- Three of these side by side form the rear wall of a press's drive housing, which also holds a 37 kW motor.
- The motor gives off about 2.8 kW of heat. Air through this wall should warm by no more than 10 K.
- Datum: lower left corner of the outer face; x across, y inward, z up.
- The motor's axis lies at z = 817.5. Moving parts stay more than 200 behind the wall.
- The base deck is at z = 0, with an M10 thread at x = 588, y = 33.
- The roof sheet's underside is at z = 2,097.7.
- The wall is 3,529 long between its end neighbours, shared equally. Its upright joints are never undone.
- Light cable carriers are welded to the inner face.
- Oil mist inside, factory air outside. Sixty a year.

A third of the wall makes each panel 1,176.4 mm wide and 2,097.7 mm high. Folded from 2.28 mm S235 sheet with 50 mm flanges on all edges, it is stiff enough to stand alone until its neighbours are welded on. One 11 mm hole in the foot takes the deck screw.

Carrying off 2.8 kW at 10 K takes 2,800/(1.2 x 1,005 x 10) = 0.23 m³/s of air. Each panel has 30 slots of 220 x 8 mm, so the wall has 0.158 m² open. Left to the motor's own fan, half of that would let air in, at about 3 m/s, if the fan moves that much at all. The other half would blow 0.23 m³/s of air with oil mist into the factory, and nothing in the panel stops it. So the roof's designer is asked for an oil mist extractor, which draws through a 250 mm duct over the motor and runs whenever the motor does. The housing must be given it before the panels are made. The press's part chute and the gaps round its hoods are open too, about 0.25 m² in all. For 0.23 m³/s to come through this wall, the extractor has to draw 0.23 x (0.158 + 0.25)/0.158 = 0.6 m³/s. Air then only comes in through the slots, at about 1.5 m/s. Whether it does so at every slot, with the motor's fan running, has to be tested. The slots are centred 800 mm up, level with the motor.

They are only 8 mm high, so a finger can't reach parts 200 mm behind. The laser cuts them with the outline, so they cost no extra set-up. The sheet is then folded, its corners and the cable carriers are welded, and it is painted. The edges of the upright joints stay bare until they are welded, and are painted after that. The model below doesn't have the cable carriers yet.

The part in build123d (millimetres):

```python
"""Rear panel."""

import math
from build123d import *

SHEET = 2.28
TREAD = 3.04
TUBE, TUBE_WALL = 50.8, 3
BASE_TOP = 300
REAR_X, BAY_X, STEP_X, FRONT_X, TOWER_X = -4150, -1260, 880, 1400, 1850
DRIVE_Y = -2230
NEAR_Y = -1380
APRON_Y = -1340
HOOD_Y = -1325
TOWER_Y = -80
FEED_Y = 1020
FAR_Y = 1400
ROOF = 2400
HIGH_ROOF = 2500
TOWER_Z = 730
FLANGE = 50
GLAND = 50
BEND = 2 * SHEET  # at a corner one panel stops short by the bend of the other
DOORWAY = 2700  # over the posts of a double door
FAR_PANEL = (STEP_X - REAR_X - DOORWAY - 2 * BEND) / 3
WALL_H = ROOF - SHEET - BASE_TOP
HIGH_WALL_H = HIGH_ROOF - SHEET - BASE_TOP
NEAR_TRACK_Z = 1190
BEAM_Y = FEED_Y - FLANGE - TUBE  # roof beam's near side
ARM_X = -1365
ADD, CUT = Mode.ADD, Mode.SUBTRACT
AXES = {"X": Vector(1, 0, 0), "Y": Vector(0, 1, 0), "Z": Vector(0, 0, 1)}
PITCH_OF = {4: 0.7, 5: 0.8, 6: 1, 8: 1.25, 10: 1.5, 12: 1.75, 16: 2, 20: 2.5, 24: 3, 30: 3.5, 36: 4}
CLEAR_OF = {4: 4.5, 5: 5.5, 6: 6.6, 8: 9, 10: 11, 12: 13.5, 16: 17.5, 20: 22, 24: 26, 30: 33, 36: 39}


def point(axis, along, u=0, v=0):
    """Across X, u and v are y and z; across Y, x and z; across Z, x and y."""
    return {"X": (along, u, v), "Y": (u, along, v), "Z": (u, v, along)}[axis]


def across(axis, along):
    return {"X": Plane.YZ.offset(along), "Y": Plane.XZ.offset(-along), "Z": Plane.XY.offset(along)}[axis]


def facing(way, x=0, y=0, z=0):
    """A place whose own z points that way."""
    return Location((x, y, z), {"+X": (0, 90, 90), "-X": (0, -90, -90), "+Y": (-90, 0, 180), "-Y": (90, 0, 0), "+Z": (0, 0, 0), "-Z": (180, 0, 0)}[way])


def polar(r, angle, about=(0, 0)):
    return about[0] + r * math.cos(math.radians(angle)), about[1] + r * math.sin(math.radians(angle))


def bearing_of(a, b):
    return math.degrees(math.atan2(b[1] - a[1], b[0] - a[0]))


def grid(us, vs):
    return [(u, v) for u in us for v in vs]


def path(corners, closed=False):
    """Lines through corners (u, v) or (u, v, radius)."""
    runs = []
    for k, c in enumerate(corners):
        p, r = c[:2], c[2] if len(c) > 2 else 0
        if r:
            back, on = bearing_of(p, corners[k - 1]), bearing_of(p, corners[(k + 1) % len(corners)])
            half = ((on - back + 180) % 360 - 180) / 2
            leg = r / abs(math.tan(math.radians(half)))
            runs.append((polar(leg, back, p), polar(math.hypot(leg, r) - r, back + half, p), polar(leg, on, p)))
        else:
            runs.append((p,))
    with BuildLine() as line:
        for k, run in enumerate(runs):
            if (k or closed) and math.dist(runs[k - 1][-1], run[0]) > 1e-6:
                Line(runs[k - 1][-1], run[0])
            if len(run) == 3:
                ThreePointArc(*run)
    return line.wire()


def raise_face(axis, a, b, face, mode=ADD):
    with BuildSketch(across(axis, min(a, b))) as sketch:
        add(face)
    extrude(sketch.sketch, abs(b - a), dir=AXES[axis], mode=mode)


def prism(axis, a, b, corners, mode=ADD):
    raise_face(axis, a, b, Face(path(corners, True)), mode)


def block(xs, ys, zs, mode=ADD):
    with Locations((min(xs), min(ys), min(zs))):
        Box(*(abs(s[1] - s[0]) for s in (xs, ys, zs)), align=Align.MIN, mode=mode)


def boss(axis, a, b, d, *at, mode=ADD):
    with Locations(*[facing("+" + axis, *point(axis, (a + b) / 2, *p)) for p in at or [(0, 0)]]):
        Cylinder(d / 2, abs(b - a), mode=mode)


def bore(axis, a, b, d, *at):
    boss(axis, a, b, d, *at, mode=CUT)


def beside(line, gap, radius=0):
    """The corners of a line that runs gap to the left of another, whose bends have that radius."""
    corners = []
    for k, p in enumerate(line):
        come = bearing_of(line[k - 1], p) if k else bearing_of(p, line[1])
        turn = (bearing_of(p, line[k + 1]) - come + 180) % 360 - 180 if k + 1 < len(line) else 0
        r = radius - math.copysign(1, turn) * gap if abs(turn) > 1e-6 else 0
        corners.append((*polar(gap / math.cos(math.radians(turn / 2)), come + turn / 2 + 90, p), r))
    return corners


def folded(axis, a, b, line, t=SHEET, radius=None):
    """Sheet that lies to the left of the line, bent at an inside radius of one thickness unless another is given."""
    middle = [c[:2] for c in beside(line, t / 2)]
    r = (radius or t) + t / 2
    prism(axis, a, b, beside(middle, -t / 2, r) + beside(middle, t / 2, r)[::-1])


def tray(w, h, depth=FLANGE, t=SHEET):
    """A panel from the origin along x and z, its face at y = 0, all four edges folded toward +y; the flanges meet for a corner weld."""
    gap, relief = t + 0.2, 2.5 * t
    folded("Z", relief, h - relief, [(0, depth), (0, 0), (w, 0), (w, depth)], t)
    folded("X", relief, w - relief, [(depth, h), (0, h), (0, 0), (depth, 0)], t)
    with Locations((0, 0, 0), (w - t, 0, 0)):
        block((0, t), (relief, depth), (gap, h - gap))
    with Locations((0, 0, 0), (0, 0, h - t)):
        block((gap, w - gap), (relief, depth), (0, t))


class Screws:
    """A set of screws that point one way: their heads bear at seat, and the tapped piece begins at face."""

    def __init__(self, kind, d, length, way, seat, face, at):
        self.kind, self.d, self.length, self.seat, self.face, self.at = kind, d, length, seat, face, at
        self.way, self.axis, self.sign = way, way[1], int(way[0] + "1")
        self.name, self.hole, self.counterbore = f"{kind} M{d}x{length}", CLEAR_OF[d], round(1.5 * d + 3)

    def clear(self, sunk=0):
        bore(self.axis, self.seat, self.face, self.hole, *self.at)
        if sunk:
            bore(self.axis, self.seat, self.seat - self.sign * sunk, self.counterbore, *self.at)

    def tap(self, through=0):
        depth = through or self.length - self.sign * (self.face - self.seat) + (5.5 if self.d > 24 else 3.2) * PITCH_OF[self.d]  # room for the tap's lead
        bore(self.axis, self.face, self.face + self.sign * depth, self.d, *self.at)

    def places(self):
        return [facing("+-"[self.sign > 0] + self.axis, *point(self.axis, self.seat, *p)) for p in self.at]


CAP = "Cap screw"
BUTTON = "Button screw"


def wall_place(x, y, turn, z=BASE_TOP):
    return Location((x, y, z), (0, 0, turn))


REAR_PANEL = (FAR_Y - FLANGE - DRIVE_Y - TUBE) / 3
FAR_DOORS_X, APRON_SPLIT = STEP_X - BEND - FAR_PANEL, -480
WALLS = {  # width, height and places of the panels that stand on the base
    "Corner panel": (BAY_X - BEND - REAR_X - DOORWAY, WALL_H, [wall_place(REAR_X + DOORWAY, DRIVE_Y, 0)]),
    "Bay panel": (HOOD_Y - 5 - DRIVE_Y - FLANGE, WALL_H, [wall_place(BAY_X, DRIVE_Y + FLANGE, 90)]),
    "Apron panel": (APRON_SPLIT - BAY_X, NEAR_TRACK_Z - BASE_TOP, [wall_place(BAY_X, APRON_Y, 0)]),
    "Chute panel": (STEP_X - APRON_SPLIT, NEAR_TRACK_Z - BASE_TOP, [wall_place(APRON_SPLIT, APRON_Y, 0)]),
    "Gauge panel": (FRONT_X - BEND - STEP_X, HIGH_WALL_H, [wall_place(STEP_X, NEAR_Y, 0)]),
    "Front panel": (TOWER_Y - NEAR_Y - FLANGE, HIGH_WALL_H, [wall_place(FRONT_X, NEAR_Y + FLANGE, 90)]),
    "Low front panel": (FEED_Y - FLANGE - TOWER_Y, TOWER_Z - SHEET - BASE_TOP, [wall_place(FRONT_X, TOWER_Y, 90)]),
    "Feed side panel": (FRONT_X - BEND - STEP_X, HIGH_WALL_H, [wall_place(FRONT_X - BEND, FEED_Y, 180)]),
    "Return panel": (FAR_Y - FEED_Y, WALL_H, [wall_place(STEP_X, FEED_Y - FLANGE, 90)]),
    "Far panel": (FAR_PANEL, WALL_H, [wall_place(x, FAR_Y, 180) for x in (STEP_X - BEND, FAR_DOORS_X - DOORWAY, FAR_DOORS_X - DOORWAY - FAR_PANEL)]),
    "Rear panel": (REAR_PANEL, WALL_H, [wall_place(REAR_X, FAR_Y - FLANGE - k * REAR_PANEL, 270) for k in range(3)]),
}


def foot_screws(name):
    width = WALLS[name][0]
    return Screws(CAP, 10, 25, "-Z", SHEET, 0, [(width / 2, 33)])  # the panels are welded into one ring


ROOF_SHEET = 900
ROOF_T = TREAD
ROOF_GAP = 1
ROOF_SEAMS = [REAR_X - BEND + k * (ROOF_SHEET + ROOF_GAP) for k in range(3)]


def roof_screws(z, at, t=SHEET):
    return Screws(BUTTON, 5, 10, "-Z", z - SHEET + t, z - SHEET, at)


DRIVE_ROOF_HOLES = grid((150, ROOF_SHEET - 150), (DRIVE_Y + 25, FAR_Y - 25)) + [(ROOF_SHEET / 2, BEAM_Y + 25)]
ARM_ROOF_HOLES = [(ROOF_SEAMS[2] + x, y) for x, y in DRIVE_ROOF_HOLES] + [(ARM_X, -300)]
DRIVE_ROOF_SCREWS = roof_screws(ROOF, [(seam + x, y) for seam in ROOF_SEAMS[:2] for x, y in DRIVE_ROOF_HOLES] + ARM_ROOF_HOLES, ROOF_T)
FRONT_ROOF_SCREWS = roof_screws(HIGH_ROOF, [((STEP_X + FRONT_X) / 2, NEAR_Y + 25), ((STEP_X + FRONT_X) / 2, FEED_Y - 25), (FRONT_X - 25, -700),
                                            (STEP_X + 25, (NEAR_Y + FEED_Y) / 2), *grid([TOWER_X - 25], (100, 840))])


def roof_holes(*places):
    """Tapped holes for the roof's screws in a piece that stands at these places."""
    with Locations(*[place.inverse() for place in places]):
        for screws in (DRIVE_ROOF_SCREWS, FRONT_ROOF_SCREWS):
            screws.tap(TUBE_WALL)


def wall(name):
    width, height, places = WALLS[name]
    tray(width, height)
    foot_screws(name).clear()
    if height >= WALL_H:
        roof_holes(*places)
    if name in WALL_GLANDS:
        with Locations(places[0].inverse() * WALL_GLANDS[name]):
            bore("Z", -SHEET, 0, GLAND + GLAND_PLAY)


WALL_GLANDS = {"Chute panel": facing("-Y", 760, APRON_Y, 400), "Feed side panel": facing("+Y", 1300, FEED_Y, 400)}
GLAND_PLAY = 0.5

with BuildPart() as panel:
    wall("Rear panel")
    with BuildSketch(Plane.XZ):  # cooling air for the motor, to be drawn in by an extractor that the roof doesn't have yet
        with Locations((REAR_PANEL / 2, 800)), GridLocations(260, 24, 3, 10):
            Rectangle(220, 8)
    extrude(amount=-SHEET, mode=CUT)

result = panel.part
```
